- Keeps dust out of the space between a display and the touch film in front of it.
- Display: a flat frame of 165 x 100 mm with an active area of 154 x 86 mm in its middle.
- Film: 162 x 96 mm, on the same centre, stuck behind a rigid glass. The frame's face lies 0.7 mm from the film and 1.0 mm from the glass outside it.
- The display is screwed in from behind after the glass is fixed, and may need replacing later. The seal should come away with it.
- It must not press hard enough to mark the screen, nor show in front of the picture.
- 1,500 a year, indoors.

The seal has to close a 0.7 mm gap with little force and let go again. I use soft foam, 1 mm thick, with adhesive on one side only. It sticks to the display's frame, presses on the film with 30 % squeeze, and comes out with the display.

The outside matches the frame, 165 x 100 mm, so its edges locate it by eye. The window is 156 x 88 mm, 1 mm wider all round than the active area, which hides small errors in placing. That leaves webs of 4.5 and 6 mm, wide enough to die-cut and handle without tearing. Of these, 3 to 4 mm lie under the film and do the sealing; the rest just reaches the glass.

Foam tape bonded on both sides would seal as well, but would tear the film when the display is taken out.

CAD program (OpenSCAD, mm):

```openscad
// Dust seal. Stuck on the display's frame, and squeezed against the touch sensor.

$fn = 96;

TAPE_T = 1;
WINDOW = [156, 88, 1];
PANEL_W = 165;
PANEL_D = 100;
PANEL = [PANEL_W, PANEL_D, 0.5];

eps = 0.01;

// A rounded pad or pocket from z = start to z = end; size is [width, depth, corner radius].
module slab(size, start, end) {
    r = size[2];
    translate([0, 0, start])
        linear_extrude(end - start)
            offset(r = r)
                square([size[0] - 2 * r, size[1] - 2 * r], center = true);
}

outer = PANEL;
inner = WINDOW;
thickness = TAPE_T;

difference() {
    slab(outer, 0, thickness);
    slab(inner, -eps, thickness + eps);
}
```
